We need a seal between a cast aluminium rim and the plastic lid over a belt drive on a robot's wrist. It should keep out dust and splashes to IP54, and survive the lid being taken off for belt changes.

The rim is flat, machined and 6 mm wide. Its outer edge, in mm from the pivot axis, has these corners, each with its radius: (-51, 88) R66, (-82, -60) R66, (84, -80) R250, (226, -104) R250, (381, -104) R36, (381, 10) R36 and (176, 14) R250.

The lid's edge is 2.5 mm wide and follows the outer edge of the rim. Posts inside hold it 2 mm above the rim, whatever the screws do. There are two such lids on a robot, so 3,000 seals a year.

The posts fix the gap at 2 mm, so the seal must be soft enough to close without bending the plastic lid. Closed-cell EPDM foam does that, and it doesn't soak up water.

I choose 3 mm sheet. In the 2 mm gap it is squeezed by a third, which takes up small errors in the rim and the lid.

The ring follows the rim's outline and is 6 mm wide, so it covers the whole machined face. The lid's edge then still lands on foam if it sits a little further in. A ring cut in one piece has no joint to leak. At 3,000 a year a simple die pays, and it cuts each ring in one stroke. The foam is self-adhesive and stays on the rim when the lid comes off.

The model, in build123d:

```python
"""Cover gasket."""

from math import acos, cos, radians, sin, tan
from build123d import *

FORK_END_R = 68
FORK_RIM = 6
GASKET_T = 3


def polar(r, angle):
    return r * cos(radians(angle)), r * sin(radians(angle))


def shrunk(points, by):
    """The corners of an anticlockwise outline, moved in."""
    spots, moved = [Vector(*p[:2]) for p in points], []
    for k, (p, at) in enumerate(zip(points, spots)):
        a, b = (Vector(0, 0, 1).cross(way).normalized() for way in (at - spots[k - 1], spots[(k + 1) % len(spots)] - at))
        to = at + (a + b) * (by / (1 + a.dot(b)))
        moved.append((to.X, to.Y, *[r - by if a.cross(b).Z > 0 else r + by for r in p[2:]]))
    return moved


def rounded(points):
    """A closed outline through (u, v) or (u, v, corner radius)."""
    spots, arcs, ends = [Vector(*p[:2]) for p in points], [], []
    for k, (p, at) in enumerate(zip(points, spots)):
        start = end = at
        if len(p) == 3:
            back, ahead = (spots[k - 1] - at).normalized(), (spots[(k + 1) % len(spots)] - at).normalized()
            half = acos(back.dot(ahead)) / 2
            start, end = at + back * (p[2] / tan(half)), at + ahead * (p[2] / tan(half))
            arcs.append(Edge.make_three_point_arc(start, at + (back + ahead).normalized() * (p[2] / sin(half) - p[2]), end))
        ends.append((start, end))
    lines = [Edge.make_line(a[1], b[0]) for a, b in zip(ends, ends[1:] + ends[:1]) if (a[1] - b[0]).length > 1e-6]
    sheet = Face(Wire.combine(lines + arcs)[0])
    return sheet if sheet.normal_at().Z > 0 else -sheet


def prism(plane, outline, height, draft=0, mode=Mode.ADD):
    add(plane * extrude(outline, height, dir=(0, 0, 1), taper=draft, mode=Mode.PRIVATE), mode=mode)


def fork_corners(inset=0):
    """The corners of the rim's outer edge, seen from the lid's side with the pivot axis at the origin, moved in by the inset."""
    nose = [(*polar(FORK_END_R / cos(radians(48)), angle), FORK_END_R - 2) for angle in (120, 216)]
    return shrunk([*nose, (84, -80, 250), (226, -104, 250), (381, -104, 36), (381, 10, 36), (176, 14, 250)], inset)


def fork_outline(inset=0):
    return rounded(fork_corners(inset))


with BuildPart() as part:
    prism(Plane.XY, fork_outline(), GASKET_T)
    prism(Plane.XY, fork_outline(FORK_RIM), GASKET_T, mode=Mode.SUBTRACT)

result = part.part
```
